- Holds electrical units inside a cart's cabinet, at three levels. Up to 3 kg each.
- Rests on two rails whose inner faces are 274 mm apart. M5 threads in the rails lie at x = ±152, y = ±90 mm from the shelf's middle.
- Slides in from the side between posts 301 mm apart, with wires rising behind it. The cabinet is 337 mm wide inside.
- The levels carry different units: two power supplies and a filter; a controller and a 35 mm rail; a computer and a head driver. Their fixing holes are M3 and M4.
- Two M5 earth studs, at (120, 30) and (120, -20) mm, on the lowest level.
- 360 a year.

One shelf for all three levels means one drawing and one batch, so every unit's holes are in the same sheet: 24 in all, including the four for the rails. Those four are 6.5 mm for M5 screws, which leaves room for a welded frame's errors.

The material is 1.5 mm galvanised sheet. It needs no paint, and the earth studs clamp on bare zinc. At 328 mm it spans both rails and stays clear of the cabinet's sides; at 260 mm deep it leaves about 20 mm in front and behind for wires.

The front and rear edges are bent up to 14 mm. By section, these lips make the sheet about 30 times as stiff across its 274 mm span. They turn upward so that the flat underside can rest on the heads of the rails' threaded inserts.

The model, in FreeCAD:

```python
"""Shelf."""

import math

import FreeCAD as App
import Part
from FreeCAD import Vector


def corners(dx, dy, at=(0, 0)):
    return [(at[0] + i * dx / 2, at[1] + k * dy / 2) for i in (-1, 1) for k in (-1, 1)]


CLEAR = {3: 3.4, 4: 4.5, 5: 5.5, 6: 6.6, 8: 9}
SKIN = 1.5
BEND_R = 1.5
POST_X = 152
SHELF_W = 328
SHELF_D = 260
SHELF_LIP = 14
SHELF_SCREW_Y = 90
SUPPLY_48 = dict(holes=(150, 50), m=4, at=(-25, -60))
SUPPLY_24 = dict(holes=(117, 77), m=3, at=(-50, 68))
FILTER = dict(size=(50, 46, 30), at=(92, 90))
CONTROLLER = dict(size=(180, 120, 48), at=(0, -60))
COMPUTER = dict(size=(150, 105, 50), at=(0, -68))
HEAD_DRIVER = dict(size=(140, 70, 45), at=(0, 55))
EAR = 12
EARTH_AT = (120, 30)
BOND_AT = (120, -20)
RAIL_AT = (0, 75)
RAIL_SCREWS = 230


def on_top(z, points):
    return [Vector(x, y, z) for x, y in points]


def drill(places, d, depth):
    return [Part.makeCylinder(d / 2, depth, p - Vector(0, 0, depth)) for p in places]


def ears(unit, at=(0, 0)):
    return [(at[0] + side * (unit["size"][0] + EAR) / 2, at[1]) for side in (-1, 1)]


SHELF_SCREWS = corners(2 * POST_X, 2 * SHELF_SCREW_Y)
RAIL_HOLES = [(RAIL_AT[0] + side * RAIL_SCREWS / 2, RAIL_AT[1]) for side in (-1, 1)]
SHELF_HOLES = [(SHELF_SCREWS, 6.5), ([EARTH_AT, BOND_AT], CLEAR[5]), (RAIL_HOLES, CLEAR[4]),
               *[(corners(*s["holes"], s["at"]), CLEAR[s["m"]]) for s in (SUPPLY_48, SUPPLY_24)],
               *[(ears(u, u["at"]), CLEAR[4]) for u in (FILTER, CONTROLLER, COMPUTER, HEAD_DRIVER)]]


def channel(width, height, x):
    """Section of a sheet with both edges bent up."""
    r = BEND_R + SKIN
    w = width / 2
    c = w - r  # bend centres at y = -c and c, z = r

    def line(a, b):
        return Part.makeLine(Vector(x, *a), Vector(x, *b))

    def bend(side, radius):
        k = radius * math.sqrt(0.5)
        return Part.Arc(Vector(x, side * c, r - radius),
                        Vector(x, side * (c + k), r - k),
                        Vector(x, side * (c + radius), r)).toShape()

    edges = [
        line((-c, 0), (c, 0)),
        bend(1, r),
        line((w, r), (w, height)),
        line((w, height), (w - SKIN, height)),
        line((w - SKIN, height), (w - SKIN, r)),
        bend(1, BEND_R),
        line((c, SKIN), (-c, SKIN)),
        bend(-1, BEND_R),
        line((-w + SKIN, r), (-w + SKIN, height)),
        line((-w + SKIN, height), (-w, height)),
        line((-w, height), (-w, r)),
        bend(-1, r),
    ]
    return Part.Face(Part.Wire(edges))


shelf = channel(SHELF_D, SHELF_LIP, -SHELF_W / 2).extrude(Vector(SHELF_W, 0, 0))
holes = []
for points, d in SHELF_HOLES:
    holes += drill(on_top(SKIN, points), d, SKIN)

result = shelf.cut(holes)
Part.show(result)
```
